Please design the rear cover for a servo motor on a robot; we fit 1,200 a year. It closes the space where power and resolver leads are connected. Two cables, 13 and 8 mm thick, enter side by side on one flank through M20 × 1.5 glands with 24 mm hexagons.

Datum is the motor's axis on its rear face. That face is 176 mm square with its corners cut off, and has four M5 threads, 14 mm deep, at ±80 and ±36 mm. Open screw channels, 24 mm wide, run past the corners with their centres at ±70.7 mm both ways, so the joint must seal inside them. A 2 mm rubber gasket, squeezed to 1.6, goes between. Dust and hosing are normal. We have no budget for permanent moulds.

The leads need depth, so this is a box 50 mm high with a 7 mm roof. Sand-cast A356 gives that shape, with draft, from a cheap pattern; the joint, the gland face and the holes are machined.

The outline follows the motor's. The inside is 142 × 162 mm with large 65 mm corner radii, which keep more than 7 mm of gasket land beside the open screw channels.

The gland flank has a raised pad, milled flat 90 mm from the axis. Its two M20 threads are 30 mm apart, so the 24 mm hexagons can be turned past each other, and sit in about 10 mm of wall.

The M5 screw heads are sunk 15 mm deep. That leaves a 35 mm grip, so a 45 mm screw still enters the motor by 8 mm after the gasket is squeezed.

The model, in OpenSCAD:

```openscad
// Motor cover. z = 0 is its joint face, which the squeezed gasket holds 1.6 off the motor's rear face; the glands are on the -y flank.

$fn = 96;
eps = 0.01;

DRAFT = 1.5;
CLEAR = 5.5;
GLAND_THREAD = 20;
GLAND_APART = 30;
COVER_GRIP = 35;

// Main motor
square_size = 180;
cover = 50;
room_r = 65;

module corners(dx, dy, z = 0)
    for (i = [-1, 1], j = [-1, 1])
        translate([i * dx, j * dy, z]) children();

// A disc drawn up from z = 0 with foundry draft, its far edge rounded; foot carries it on below z = 0.
module mound(r, h, edge, draft = DRAFT, foot = 0) {
    steps = 12;
    x = r - (h - edge) * tan(draft) - edge / cos(draft);
    rotate_extrude()
        polygon(concat(
            [[0, -foot], [r + foot * tan(draft), -foot]],
            [for (i = [0:steps])
                let (a = draft + (90 - draft) * i / steps)
                [x + edge * cos(a), h - edge + edge * sin(a)]],
            [[0, h]]
        ));
}

module motor_cover_screws(z = 0)
    corners(square_size / 2 - 10, round(square_size / 5), z) children();

module gland_places()
    for (x = [-GLAND_APART / 2, GLAND_APART / 2])
        translate([x, -square_size / 2, cover / 2 - 3]) rotate([90, 0, 0]) children();

// A square with its corners cut off.
module motor_outline() {
    a = square_size / 2 - 12;
    b = round(square_size * 0.29) - 4;
    hull() {
        corners(a, b) children();
        corners(b, a) children();
    }
}

// The flat on the -y flank that the glands seat on.
module gland_pad() {
    h = cover - 7;
    top = 30 - h * tan(DRAFT);
    translate([0, -square_size / 2 + 8, 0])
        rotate([90, 0, 0])
            linear_extrude(8)
                polygon([[-30, 0], [30, 0], [top, h], [-top, h]]);
}

module motor_cover_form() {
    motor_outline() mound(10, cover, 6);
    gland_pad();
}

// Its corners leave the gasket a land beside the housing's screw channels.
module motor_cover_core() {
    x = square_size / 2 - 19;
    y = square_size / 2 - 9;
    hull()
        corners(x - room_r, y - room_r)
            mound(room_r, cover - 7, 4, 2, foot = eps, $fn = 192);
}

// A plain hole; its place lies on the face, with z pointing out of it.
module hole(d, depth)
    translate([0, 0, -depth]) cylinder(d = d, h = depth + eps);

module motor_cover()
    difference() {
        motor_cover_form();
        motor_cover_core();
        gland_places() hole(GLAND_THREAD, 14);
        motor_cover_screws(cover) hole(10, cover - COVER_GRIP);
        motor_cover_screws(cover) hole(CLEAR, cover + eps);
    }

motor_cover();
```
